The welded plinth under a robot needs its rear end closed. The rear slopes outward from the floor and then stands upright. Dimensions run from the robot's upright axis (x, rearward) and the showroom floor (z).

- Two side plates stand 516 mm apart, inside to inside. Their rear edge runs from x 458, z 350 to x 546, z 465, and from there straight up. The corner is rounded to 20 mm.
- The outside must lie flush with that edge.
- The top plate's underside is at z 556. Its rear end rests here and carries a hollow beam of about 10 kg.
- The plinth's floor plate, 20 mm thick from z 350, ends at x 451.
- Welded all round and painted; dry room.
- One per robot, 12 robots a year.

One plate with one bend closes both faces. Two plates would put a seam along the most visible corner, to be welded and ground flat.

S235, 8 mm thick, is cut by laser and bent on the brake by 37°. The outside radius must be 20 to follow the side plates, which leaves 12 inside, one and a half times the thickness: an easy bend for this steel. The load is only the end of the top plate and its 10 kg beam, so strength doesn't set the thickness.

The piece is 516 wide and fits between the sides, whose edges then show as one clean line. Its upper leg ends at z 556, under the top plate. The lower end is cut square to the sheet, so its inner corner comes to x 451.6 and just clears the end of the floor plate. No edge needs a bevel cut.

The part in OpenSCAD (millimetres):

```openscad
// Plinth tail. x is the brief's x, and y is its z, the height above the showroom floor; z runs across the plinth, from the inside of one side plate to the inside of the other.

$fn = 96;

SEAT_TOP = 350;
PLINTH_HALF = 268;
PLINTH_TOP = 566;
PLINTH_T = 10;
PLINTH_SKIN = 8;
PLINTH_INNER = PLINTH_HALF - PLINTH_T;
HEEL_X = 458;
TAIL_X = 546;
TAIL_KNEE = 465;
KNEE_R = 20;  // outside of the bend

turn = atan2(TAIL_X - HEEL_X, TAIL_KNEE - SEAT_TOP);
knee_centre = [TAIL_X - KNEE_R, TAIL_KNEE + KNEE_R * tan(turn / 2)];
thickness = 2 * PLINTH_INNER;

// Points of an arc about a centre, from one angle to another.
function arc(centre, r, from, to) =
    let (steps = ceil($fn * abs(to - from) / 360))
    [for (i = [0:steps]) let (a = from + (to - from) * i / steps) centre + r * [cos(a), sin(a)]];

// The edge of the bent sheet: the outside path and all that lies within the skin to its left.
module band() {
    heel = [HEEL_X, SEAT_TOP];
    top = PLINTH_TOP - PLINTH_T;
    polygon(concat(
        [heel],
        arc(knee_centre, KNEE_R, -turn, 0),
        [[TAIL_X, top], [TAIL_X - PLINTH_SKIN, top]],
        arc(knee_centre, KNEE_R - PLINTH_SKIN, 0, -turn),
        [heel + PLINTH_SKIN * [-cos(turn), sin(turn)]]
    ));
}

linear_extrude(thickness)
    band();
```
